Each track frame of an underwater crawler has two upright flanks, which guide the front idler and join the frame's cross webs to its rear end plate. Measured forward from the sprocket axis: end plate at 220 mm; idler axle at 972, at the same height, sliding 40 back and at least 50 forward on collars of 29.0 mm; lug for the tension bolt at 850, with the bolt's axis 18 mm outside the flank. Roller wheels of 150 mm turn 2 mm outside the flank, with axes at 298, 494 and 690, 110 below the datum, and one at 510, 110 above. The webs lie between 36 below and 58 above it, and reach forward to 915. 76 mm cross members join inner flanks at 360 and 685. The tension bolt pushes back on the lug with up to 4.1 kN, and a skid turn loads the idler sideways with about 2.7 kN. The frame works in silty fresh water; 200 flanks are needed a year.

The flank is a flat plate with a slot and welded edges, so I laser-cut it from 6.35 mm 304, which welds to the webs and survives scraped paint. It is 862 x 106 mm.

The slot is 29.4 mm high, 0.4 over the collars, and 128 long. That gives the 40 mm of slack and 58 mm forward for a stretched belt.

The lower wheels' tops reach 13 mm above the plate's lower edge, 2 mm to the side, where grit can jam. Three notches, 104 wide and 12 deep, remove all but the last millimetre of that overlap. The upper wheel overlaps 23 mm without a notch; grit may jam there.

The bolt's straight push is small: 4,100 N on the 94 x 6.35 mm left above a notch is 7 MPa. But its line lies 21 mm from the plate's middle, and that bending of 87 N m would add 122 MPa in the plain 106 x 6.35 mm plate behind the lug; the webs, welded to it there, bring this well down. The side load on the fork round the slot governs. With the webs and collars helping I estimate 180 MPa, close to yield at 205, so it has to be tested.

The model, in CadQuery:

```python
"""Beam side. In the sketch x runs to the rear and y up; the sprocket axis, from which the brief measures, is at x = 470, y = 220."""

import cadquery as cq

T6 = 6.35
AXLE_Z = 220
ROLLER_PITCH, ROLLER_Y = 196, -24
ROLLERS = [ROLLER_Y + k * ROLLER_PITCH for k in (-1, 0, 1)]
BEAM_LOW = 172
BEAM_TOP = 278
BEAM_FRONT = -612
BEAM_END = 250
NOTCH = 12
SLOT_FRONT = -575
SLOT_REAR = -447
SLOT_W = 29.4


def make_beam_side():
    plate = (
        cq.Workplane("XY")
        .moveTo(BEAM_FRONT, BEAM_LOW)
        .rect(BEAM_END - BEAM_FRONT, BEAM_TOP - BEAM_LOW, centered=False)
        .extrude(T6)
    )
    slot = (
        cq.Workplane("XY")
        .moveTo((SLOT_FRONT + SLOT_REAR) / 2, AXLE_Z)
        .rect(SLOT_REAR - SLOT_FRONT, SLOT_W)
        .extrude(T6)
        .edges("|Z")
        .fillet(8)
    )
    notches = (
        cq.Workplane("XY")
        .pushPoints([(y, BEAM_LOW) for y in ROLLERS])
        .rect(2 * 52, 2 * NOTCH)
        .extrude(T6)
        .edges("|Z")
        .fillet(4)
    )
    return plate.cut(slot).cut(notches)


result = make_beam_side()
```
